The floor of an 85 kg benchtop analyser ties its outer panels together and carries pumps, supply and three pull-out containers.

Datum: machine centre on the bench; x right, y back, z up. The floor's underside is at z 15.
- Six M5 posts, 16 across, stand at x ±338, y -190, 40 and 318, with a foot under each.
- Side panels lie against x ±358: M4 screws at y -150, 80, 280, z 33. Rear panel against y 342: x ±100, ±300, z 33.
- Front cheeks lie against y -268: M4 at x ±227, z 88 and 102.
- Containers slide out forward at z 46, between x ±211.
- Spills must drain at (-140, 115), (0, 13) and (140, 13).
- A cooling fan draws air through x 244 to 304, y -155 to -65.
- Inside units take M4 screws, mostly from above, at positions on the interface drawing.
- 300 a year; every panel is earthed through its screws, which are serrated under the head to cut through its paint.

Panels must meet on four sides and be earthed, so the floor is one folded sheet of 2 mm DC01 steel, laser cut and powder coated. No tool is needed at 300 a year.

Posts and feet share 5.5 mm holes. The weight on the posts passes straight into the feet, and the sheet is only clamped between them.

Rims rise to z 45 on all sides. They stiffen the sheet and give the side and rear panels a face to screw to. The front rim passes 1 mm under the containers. Two tabs, 20 wide, run up to z 112 for the cheeks. Square laser-cut edges can cut a hand that draws out a container, so the rims' upper edges and the slots' edges on both faces are chamfered by 0.3 mm before coating.

Most screw points are 5.4 mm holes for self-clinching M4 nuts, since 2 mm of sheet holds under three turns of an M4 thread. Powder coat insulates, so the nuts are pressed into the bare sheet before coating and their threads are masked; otherwise the screws would not earth the panels.

Seven 6 x 60 slots let in about 25 cm² of air. Three 6 x 80 slots drain the container bay before a spill reaches its rear wall.

The part in build123d (millimetres):

```python
"""Floor pan."""

from build123d import *

LEFT = (-1, 0, 0)
RIGHT = (1, 0, 0)
FORE = (0, -1, 0)
AFT = (0, 1, 0)
CUT = Mode.SUBTRACT
SHEET = 2  # all folded steel; the inside radius equals the thickness
M4 = 4.5
M5 = 5.5


def grid(us, vs):
    return [(u, v) for u in us for v in vs]


def shifted(points, by):
    return [(u + by[0], v + by[1]) for u, v in points]


def mirrored(points):
    return [(side * u, v) for u, v in points for side in (-1, 1)]


def facing(origin, z_dir, x_dir=None):
    """A place whose z points along z_dir."""
    return Location(Plane(origin, x_dir=x_dir or (AFT if abs(Vector(z_dir).X) > 0.9 else RIGHT), z_dir=z_dir))


def spot(place, *point):
    return [round(v, 3) + 0 for v in (place * Pos(*point)).position]


def plan(place, points, z=0):
    """Where points of a place lie in its parent's x and y."""
    return [tuple(spot(place, *point, z)[:2]) for point in points]


HOME = Location()


def across(axis, start, end):
    return {"X": Plane.YZ.offset(start), "Y": Plane.XZ.offset(-end), "Z": Plane.XY.offset(start)}[axis]


def outline(corners):
    """A flat face through the corners; a third number rounds that corner."""
    with BuildSketch() as shape:
        area = sum(a[0] * b[1] - a[1] * b[0] for a, b in zip(corners, [*corners[1:], corners[0]]))
        Polygon(*[c[:2] for c in (corners if area > 0 else corners[::-1])], align=None)
        for u, v, r in (c for c in corners if len(c) > 2 and c[2]):
            fillet(shape.vertices().sort_by_distance((u, v, 0))[0], r)
    return shape.sketch


def prism(shape, axis, start, end, mode=Mode.ADD):
    plane = across(axis, start, end)
    extrude(plane * (outline(shape) if isinstance(shape, list) else shape), amount=end - start, dir=plane.z_dir, mode=mode)


def oblong(u0, u1, v0, v1, r=0):
    return [(u0, v0, r), (u1, v0, r), (u1, v1, r), (u0, v1, r)]


def block(x0, x1, y0, y1, z0, z1, mode=Mode.ADD, r=0):
    prism(oblong(x0, x1, y0, y1, r), "Z", z0, z1, mode)


def rod(d, start, end, at=((0, 0),), axis="Z", mode=Mode.ADD):
    with BuildSketch() as rounds:
        with Locations(*at):
            Circle(d / 2)
    prism(rounds.sketch, axis, start, end, mode)


def holes(d, start, end, at=((0, 0),), axis="Z"):
    rod(d, start, end, at, axis, CUT)


def slots(width, length, start, end, at, angle=0, axis="Z"):
    with BuildSketch() as openings:
        with Locations(*at):
            SlotOverall(length, width, rotation=angle)
    prism(openings.sketch, axis, start, end, CUT)


def folded(path, axis, start, end, t=SHEET):
    """A bent strip. The path is one of its faces; the metal lies to the left of it."""
    points = [Vector(*p) for p in path]
    ways = [(b - a).normalized() for a, b in zip(points, points[1:])]
    near, far = [], []
    for point, before, after in zip(points, [ways[0], *ways], [*ways, ways[-1]]):
        mitre = (before + after) / (1 + before.dot(after))
        other, bend = point + Vector(-mitre.Y, mitre.X) * t, round(before.cross(after).Z, 6)
        near.append((point.X, point.Y, bend and (2 * t if bend > 0 else t)))
        far.append((other.X, other.Y, bend and (t if bend > 0 else 2 * t)))
    prism(near + far[::-1], axis, start, end)


REAR = 344
TANK_FRONT = -298
TANK_L, BIN_L, TANK_PITCH = 300, 402, 140
BASE_X = 360
BASE_FRONT = -270
FLOOR = 15
RIM_TOP = 45
BAY_X = 212
FLOOR_TOP = FLOOR + SHEET
INNER_X = BASE_X - SHEET
POSTS = mirrored([(338, y) for y in (-190, 40, 318)])
EDGE_BREAK = 0.3  # the chamfer on rims and slots, so that they cut no hand
RIM_SCREW_Z, NUT_HOLE = 33, 5.4  # the hole takes an M4 self-clinching nut
SIDE_TO_FLOOR = grid((-150, 80, 280), [RIM_SCREW_Z])
REAR_TO_FLOOR = grid((-300, -100, 100, 300), [RIM_SCREW_Z])
CHEEK_TO_TAB = grid([227], (88, 102))
CHEEK_TO_FLOOR = grid([227], (-220, -115, -15))
TANK_XS, TANK_LENGTHS = (-TANK_PITCH, 0, TANK_PITCH), (BIN_L, TANK_L, TANK_L)
CRADLE_HOLES = grid((-40, 40), (-235, -50))
BACKSTOP_HOLES = grid((-30, 30), [-14])
BACKSTOPS = [Pos(x, TANK_FRONT + length, FLOOR_TOP) for x, length in zip(TANK_XS, TANK_LENGTHS)]
SUPPLY_LIFT = 10
SUPPLY, SUPPLY_HOLES = Pos(-45, 268, FLOOR_TOP + SUPPLY_LIFT), grid((-75, 75), (-25, 25))
FLOOR_EARTH_STUD = (155, 265)
DRIVE_PANEL = facing((-268, -100, FLOOR_TOP), LEFT, FORE)
DRIVE_FOOT_HOLES = grid((-60, 60), [-16])
BAY_WALL_YS = (124, 22)
BAY_WALL_HOLES = grid((-190, -95), [BAY_WALL_YS[0] + 16]) + grid((-40, 75, 190), [BAY_WALL_YS[1] + 16])
SPILL_SLOTS = [(TANK_XS[0], BAY_WALL_YS[0] - 9), *grid(TANK_XS[1:], [BAY_WALL_YS[1] - 9])]
SUPPLY_COVER_HOLES = grid((-140, 10), [186])
MAINS_BOX_HOLES = [(64, 183), *grid([179], (220, 300))]
SWITCH_BOX_HOLES = grid((-305, -265), [-192])
CONDUIT_XS = (-231, 104)
CONDUIT_Y = 163
CONDUIT_CLIPS = {0: grid(CONDUIT_XS[:1], (12, 80)), 90: grid((-170, -60, 50), [CONDUIT_Y])}
DUCT_HOLES = grid([326], (-140, -80))


def floor_nuts():
    """Where something is screwed down on the floor."""
    under_containers = [p for x, stop in zip(TANK_XS, BACKSTOPS) for p in shifted(CRADLE_HOLES, (x, 0)) + plan(stop, BACKSTOP_HOLES)]
    mains = [*SUPPLY_COVER_HOLES, *MAINS_BOX_HOLES, *SWITCH_BOX_HOLES, *CONDUIT_CLIPS[0], *CONDUIT_CLIPS[90], FLOOR_EARTH_STUD]
    return [*mirrored(CHEEK_TO_FLOOR), *under_containers, *[p for _, points in FLOOR_FEET for p in points], *BAY_WALL_HOLES, *DUCT_HOLES, *mains]


LAMP_AXIS_H = 68
LAMP = facing((-250, 255, FLOOR_TOP + LAMP_AXIS_H), LEFT, FORE)
FIBRE_Z = 28
LAMP_FOOT_HOLES, FIBRE_FOOT_HOLES = grid((-36, 56), [-16]), grid((-14, 14), [FIBRE_Z + 16])
FLUID_PANEL = facing((262, 130, FLOOR_TOP), RIGHT)
FLUID_FOOT_HOLES = grid((-110, 0, 110), [-16])


def on_floor(place, points):
    """Foot holes, given across a place's y, as a level place and points on it."""
    return HOME, [tuple(spot(place, x, 0, z)[:2]) for x, z in points]


FLOOR_FEET = [on_floor(LAMP, LAMP_FOOT_HOLES), on_floor(LAMP, FIBRE_FOOT_HOLES), on_floor(FLUID_PANEL, FLUID_FOOT_HOLES), on_floor(DRIVE_PANEL, DRIVE_FOOT_HOLES)]

rear, tab = REAR - SHEET, BASE_FRONT + SHEET
with BuildPart() as pan:
    block(-INNER_X + 6, INNER_X - 6, BASE_FRONT + 8, rear - 6, FLOOR, FLOOR_TOP)
    folded([(-INNER_X, RIM_TOP), (-INNER_X, FLOOR), (INNER_X, FLOOR), (INNER_X, RIM_TOP)], "Y", -232, rear - 6)
    folded([(0, FLOOR), (rear, FLOOR), (rear, RIM_TOP)], "X", -INNER_X + 6, INNER_X - 6)
    folded([(BASE_FRONT, RIM_TOP), (BASE_FRONT, FLOOR), (0, FLOOR)], "X", 1 - BAY_X, BAY_X - 1)
    for x, _ in mirrored(CHEEK_TO_TAB[:1]):
        folded([(tab, 112), (tab, FLOOR), (0, FLOOR)], "X", x - 10, x + 10)
    holes(NUT_HOLE, tab, tab + SHEET, mirrored(CHEEK_TO_TAB), "Y")
    holes(NUT_HOLE, -BASE_X, BASE_X, SIDE_TO_FLOOR, "X")
    holes(NUT_HOLE, rear - SHEET, rear, REAR_TO_FLOOR, "Y")
    holes(NUT_HOLE, FLOOR, FLOOR_TOP, floor_nuts())
    holes(M4, FLOOR, FLOOR_TOP, plan(SUPPLY, SUPPLY_HOLES))
    holes(M5, FLOOR, FLOOR_TOP, POSTS)
    slots(6, 60, FLOOR, FLOOR_TOP, grid([274], range(-152, -60, 14)))  # the cooler's air intake
    slots(6, 80, FLOOR, FLOOR_TOP, SPILL_SLOTS)  # a spill leaves here, ahead of the bay wall
    rim_edges = [edge for edge in pan.edges() if abs(edge.center().Z - RIM_TOP) < 0.01]
    slot_edges = [edge for face in pan.faces().filter_by(Plane.XY) for wire in face.inner_wires() for edge in wire.edges() if not edge.is_closed]  # a round hole's edge is closed
    chamfer(rim_edges + slot_edges, EDGE_BREAK)

result = pan.part
```
